Two joints of a small robot have a gear on one side and a plain support on the other. This part is that support, and the robot's wiring runs through it. Each robot needs two, so 3,000 a year. z = 0 is the outer face of the fixed cheek, minus is inward.
- Cheek: 52 mm bore, 8 mm thick at one joint and 10 mm at the other, with four M3 threads on 58 mm.
- Moving link: holds a ball bearing 50 x 65 x 7 mm from z = -12 to z = -19.
- The gear opposite locates the link along the axis, so the bearing must be free to shift by a few tenths.
- Load: about 300 N across the axis.
- Through the middle: a cable bundle of 12.3 mm that twists and sways as the joint swings, and must not chafe.
- It is fitted from outside, with the link already in place.

Wiring wants the largest bore the bearing allows, and the load hardly matters. With a 44 mm bore the journal's wall is 3 mm. At 300 N, 15.5 mm from the flange, it sees 4,650 / 4,900 = 0.9 MPa.

It is turned from C45 and blackened. The journal is 49.99 mm, a sliding fit in the bearing, and 7.4 mm long for a 7 mm ring. That leaves the 0.4 mm of float that keeps the support from fighting the gear. Behind it the body steps up to 51.96 mm, which centres in the cheek's bore.

A flange 65 mm across and 3 mm thick takes four M3 screws from outside. The bore's mouths are rounded with radii of 2 mm that run smoothly into the bore. Chamfers wouldn't keep the bundle from chafing: each leaves two corners of 135°, and the bundle can rub on them as it sways. At the inner end, 3 - 2 - 0.5 = 0.5 mm of flat face is left beside the journal's own chamfer.

CAD program (CadQuery, mm):

```python
"""A2 trunnion."""

import cadquery as cq

LEAD_IN = 0.5
SLIP = 0.04
CLEARANCE = {3: 3.4}
bearing, step_d, length, bore, flange_d, flange_t, pcd = (50, 65, 7), 52, 19, 44, 65, 3, 58
TRUNNION_SLIP, BEARING_FLOAT = 0.01, 0.4  # the gear's own bearing locates the link; this one floats on a g6 journal
MOUTH_R = 2  # rounds both mouths of the large trunnion's bore, where the cable bundle sways

journal, width = bearing[0] - TRUNNION_SLIP, bearing[2] + BEARING_FLOAT

result = (
    cq.Workplane("XY")
    .circle(flange_d / 2)
    .extrude(flange_t)
    .faces(">Z")
    .edges()
    .chamfer(LEAD_IN)
    .faces("<Z")
    .workplane()
    .circle((step_d - SLIP) / 2)
    .extrude(length - width)
    .faces("<Z")
    .workplane()
    .circle(journal / 2)
    .extrude(width)
    .faces("<Z")
    .edges()
    .chamfer(LEAD_IN)
    .faces(">Z")
    .workplane()
    .hole(bore)
    .faces("<Z or >Z")
    .edges(cq.selectors.RadiusNthSelector(0))  # the bore's two mouths
    .fillet(MOUTH_R)
    # screw holes
    .faces(">Z")
    .workplane(origin=(0, 0, 0))
    .polarArray(pcd / 2, 0, 360, 4)
    .hole(CLEARANCE[3])
)
```
